- Houses a vacuum switch that is turned by hand on a hollow hub.
- Datum: hub axis, Z from the post below it; the plug points to -X.
- Hub: collar top Z 2.9; 6.8 diameter to Z 6.7, a cone to 5.8 at Z 7.4, then 5.8 to Z 10 with an O-ring for a 6 bore. Neck 3.8, Z 4.6 to 6.0.
- A fork enters from +X round the neck: prongs 1.2 thick, 6.2 over both, with barbs that need an edge 4.7 behind the axis. Its head is 0.9 thick, Z 4.2 to 8.6, with a gap above it for a blade.
- Board: 7.4 wide, 0.8 thick, X -23.8 to 4.3, underside Z 15.35. Pressure cell below it on the axis: body 5 x 5 down to Z 12.85; port 3 diameter, end at Z 10.45, O-ring 3 x 1.5.
- M8 plug: axis Z 15.3, neck 6.2, flange 7.4 x 6.8 x 1.4 inside the rear wall. The cable nut's torque must not reach the board.
- Clear lid from Z 18.5 to 21.3. At the rear its flap, 1.2 thick, reaches down to Z 15.3 and closes the wall above the plug's axis.
- Width available: 20. IP40, up to 50 °C.
- 5,000 a year.

The board sets the width: 7.4 mm, a little room and two walls of 1.2 mm make 10.2 mm. Glass-filled polyamide is tough enough for the barbs and the plug. The case is moulded with its parting at the rim, and a forked slide forms the clip's window.

A solid boss stands at the hub. From below it has the 7 mm bore and the 6 mm seal seat, and from above a 5.4 mm seat for the pressure port's O-ring. Vacuum passes straight through it. Two slots let the prongs pass the neck, and the boss's rear edge holds their barbs.

At the rear, two pads stand 7.34 mm apart. The plug's 7.4 mm flange wedges between them, so the nut's torque goes into the case. Ledges at three places along each side carry the board.

The rear wall is open above the plug's axis, so plug and board drop in together. The front wall rises to Z 21.3 and covers the lid's end.

The model, in FreeCAD:

```python
"""Switch case."""

import FreeCAD as App
import Part
from FreeCAD import Vector
from math import radians, tan

DRAFT = 0.6  # degrees, on corings and on walls that run along a pull; seal seats are parallel
SLOPE = tan(radians(DRAFT))
PLAY, SEAT_PLAY = 0.1, 0.2  # gaps in height over the hub: at the foot of its cone; at its groove and its end
SQUEEZE = 0.8  # what is left of an O-ring's cord
CORD = 1.5
FLANGE_H = 2.9
HUB_D = 7
HUB_H = 10
NECK_Z = 4.6
NECK_H = 1.4
FLANGE_NECK_D = 3.8
HUB_SEAT_D, HUB_CONE_Z, HUB_GROOVE_Z = 6, 6.7, 7.4
SWITCH_W, SWITCH_REAR, SWITCH_FRONT, SWITCH_WALL = 10.2, -26.5, 5.8, 1.2
CASE_FLOOR_Z, CASE_STEP_Z, CASE_RAMP = 3.7, 10.5, (-23, -16.5)
SOLE_X, SOLE_W = -9, 9.4  # the strip under the case is one with it
CASE_TOP_Z, LID_TOP_Z = 18.5, 21.3
BOSS_REAR, BOSS_TOP_Z = -HUB_D / 2 - SWITCH_WALL, 12.7  # it takes the hub from below and the pressure cell's port from above
CELL_SEAT_Z, CELL_WAY_D = 11, 3.4
CLIP_W = 6.4
CLIP_FOOT_Z = 4.1
CLIP_TOP_Z = 9
CLIP_R = 0.8
CLIP_RECESS = 1.1
CLIP_SLOT_Y = 1.8
PLUG_Z = 15.3
PLUG_NOTCH_D = 6.35
PLUG_FLOAT = 0.05
PLUG_FLANGE_W = 7.4
PLUG_FLANGE_L = 1.4
PLUG_GRIP = 0.06
PLUG_BACK = SWITCH_WALL + PLUG_FLOAT + PLUG_FLANGE_L
BOARD_Z = PLUG_Z + 0.05
BOARD_POST_XS, BOARD_POST_L, BOARD_POST_Y = (-23.2, -3.9, 3.4), 1.2, 3
CELL_PORT_D = 3
CELL_SEAT_D = CELL_PORT_D + 2 * SQUEEZE * CORD


def outline(points):
    """A face in the XZ plane from (x, z) corners."""
    corners = [Vector(x, 0, z) for x, z in points]
    return Part.Face(Part.makePolygon(corners + corners[:1]))


def crosswise(points):
    """A prism from (x, z) corners that reaches past both sides of the case."""
    face = outline(points)
    face.translate(Vector(0, -SWITCH_W, 0))
    return face.extrude(Vector(0, 2 * SWITCH_W, 0))


def turned(points):
    """A body of revolution about Z from (radius, height) corners."""
    return outline(points).revolve(Vector(0, 0, 0), Vector(0, 0, 1), 360)


def hole(corners):
    return turned([(0, corners[0][1]), *corners, (0, corners[-1][1])])


def switch_plan(inset=0.0, radius=0.6, z=CASE_TOP_Z):
    """The case's outline, by default at its rim."""
    rear, front = SWITCH_REAR + inset + radius, SWITCH_FRONT - inset - radius
    side = SWITCH_W / 2 - inset - radius
    centres = [(front, side), (rear, side), (rear, -side), (front, -side)]
    arcs = [Part.makeCircle(radius, Vector(x, y, z), Vector(0, 0, 1), 90 * i, 90 * (i + 1))
            for i, (x, y) in enumerate(centres)]
    edges = []
    for arc, following in zip(arcs, arcs[1:] + arcs[:1]):
        edges += [arc, Part.makeLine(arc.valueAt(arc.LastParameter), following.valueAt(following.FirstParameter))]
    return Part.Wire(edges)


def drafted_plan(inset=0.0, radius=0.6):
    """The case's outline drawn down from its rim to z = 0, with draft."""
    shrink = CASE_TOP_Z * SLOPE
    return Part.makeLoft([switch_plan(inset + shrink, radius - shrink, 0), switch_plan(inset, radius)], True, True)


def board_ledge(x, y):
    shrink = (BOARD_Z - CASE_FLOOR_Z) * SLOPE
    wires = []
    for z, inset in ((CASE_FLOOR_Z, 0), (BOARD_Z, shrink)):
        dx, dy = (BOARD_POST_L + 0.2) / 2 - inset, 1 - inset
        wires.append(Part.makePolygon([Vector(x - dx, y - dy, z), Vector(x + dx, y - dy, z), Vector(x + dx, y + dy, z),
                                       Vector(x - dx, y + dy, z), Vector(x - dx, y - dy, z)]))
    return Part.makeLoft(wires, True, True)


def below_case(lift):
    """What lies under the case's stepped floor, or, lifted by the wall, under its inside."""
    rear, front, sole = SWITCH_REAR - 1, SWITCH_FRONT + 1, SOLE_X + lift
    return crosswise([(rear, 0), (front, 0), (front, FLANGE_H + lift), (sole, FLANGE_H + lift), (sole - 0.1, CASE_FLOOR_Z + lift),
                      (CASE_RAMP[1] + lift * 0.4, CASE_FLOOR_Z + lift), (CASE_RAMP[0] + lift * 0.4, CASE_STEP_Z + lift), (rear, CASE_STEP_Z + lift)])


def switch_room():
    """The inside of the case, with the plug's notch and the pressure cell's seat."""
    pad, wall = (PLUG_FLANGE_W - PLUG_GRIP) / 2, SWITCH_W / 2
    room = drafted_plan(SWITCH_WALL, 0.3)
    room = room.cut(below_case(SWITCH_WALL))
    # the boss
    room = room.cut(crosswise([(BOSS_REAR - NECK_Z * SLOPE, 0), (SWITCH_FRONT, 0), (SWITCH_FRONT, BOSS_TOP_Z),
                               (BOSS_REAR + (BOSS_TOP_Z - NECK_Z) * SLOPE, BOSS_TOP_Z)]))
    # ledges for the board
    for x in BOARD_POST_XS:
        for side in (-1, 1):
            room = room.cut(board_ledge(x, side * (BOARD_POST_Y + 0.9)))
    # pads for the plug's flange
    for side in (-1, 1):
        corners = [Vector(SWITCH_REAR, side * y, z) for y, z in
                   [(pad, CASE_STEP_Z), (wall, CASE_STEP_Z), (wall, CASE_TOP_Z), (pad + 0.3, CASE_TOP_Z), (pad, CASE_TOP_Z - 0.6)]]
        room = room.cut(Part.Face(Part.makePolygon(corners + corners[:1])).extrude(Vector(PLUG_BACK, 0, 0)))
    # they run into the rear ledges
    for y in (-wall, pad):
        room = room.cut(Part.makeBox(BOARD_POST_L, wall - pad, BOARD_Z - CASE_STEP_Z,
                                     Vector(BOARD_POST_XS[0] - BOARD_POST_L, y, CASE_STEP_Z)))
    room = room.fuse(Part.makeBox(SWITCH_WALL + 0.1, SWITCH_W, CASE_TOP_Z - PLUG_Z, Vector(SWITCH_REAR, -SWITCH_W / 2, PLUG_Z)))
    room = room.fuse(Part.makeCylinder(PLUG_NOTCH_D / 2, SWITCH_WALL + 0.2, Vector(SWITCH_REAR, 0, PLUG_Z), Vector(1, 0, 0)))
    room = room.fuse(hole([(CELL_WAY_D / 2, HUB_H + SEAT_PLAY), (CELL_WAY_D / 2, CELL_SEAT_Z), (CELL_SEAT_D / 2, CELL_SEAT_Z),
                           (CELL_SEAT_D / 2, BOSS_TOP_Z - 0.3), (CELL_SEAT_D / 2 + 0.15, BOSS_TOP_Z)]))
    return room.removeSplitter()


def hub_socket():
    """The bore that turns on the hub, and the seat of the hub's O-ring."""
    return hole([(HUB_D / 2 + 0.2, FLANGE_H), (HUB_D / 2, FLANGE_H + 0.3), (HUB_D / 2, HUB_CONE_Z + PLAY), (HUB_SEAT_D / 2, HUB_GROOVE_Z + SEAT_PLAY),
                 (HUB_SEAT_D / 2, HUB_H + SEAT_PLAY)])


def clip_window():
    """The recess for the clip's head, and the two ways for its prongs, which pass the hub and come out behind the boss."""
    recess = Part.makeBox(CLIP_RECESS, CLIP_W, CLIP_TOP_Z - CLIP_FOOT_Z, Vector(SWITCH_FRONT - CLIP_RECESS, -CLIP_W / 2, CLIP_FOOT_Z))
    recess = recess.makeFillet(CLIP_R, [e for e in recess.Edges
                                        if abs(e.CenterOfMass.z - CLIP_TOP_Z) < 1e-6 and abs(e.Length - CLIP_RECESS) < 1e-6])
    ways = Part.makeBox(SWITCH_FRONT - BOSS_REAR, CLIP_W, NECK_H, Vector(BOSS_REAR, -CLIP_W / 2, NECK_Z))
    ways = ways.cut(Part.makeBox(2 * HUB_D, 2 * CLIP_SLOT_Y, NECK_H, Vector(FLANGE_NECK_D / 2 - 2 * HUB_D, -CLIP_SLOT_Y, NECK_Z)))
    return recess.fuse(ways).removeSplitter()


def make_switch_case():
    case = drafted_plan()
    case = case.cut(below_case(0))
    # the seam along the sole
    for y in (-SOLE_W / 2 - 1, SOLE_W / 2):
        case = case.cut(Part.makeBox(-3 * SOLE_X, 1, CASE_FLOOR_Z, Vector(1.5 * SOLE_X, y, 0)))
    # the front wall, which rises to the lid's top
    brow = Part.Face(switch_plan()).extrude(Vector(0, 0, LID_TOP_Z - CASE_TOP_Z))
    brow = brow.makeFillet(0.5, [e for e in brow.Edges if abs(e.CenterOfMass.z - LID_TOP_Z) < 1e-6])
    brow = brow.common(Part.makeBox(SWITCH_WALL + 1, SWITCH_W + 2, LID_TOP_Z + 1, Vector(SWITCH_FRONT - SWITCH_WALL, -SWITCH_W / 2 - 1, 0)))
    case = case.fuse(brow).removeSplitter()
    case = case.cut(switch_room())
    case = case.cut(hub_socket())
    case = case.cut(clip_window())
    return case.removeSplitter()


result = make_switch_case()
Part.show(result)
```
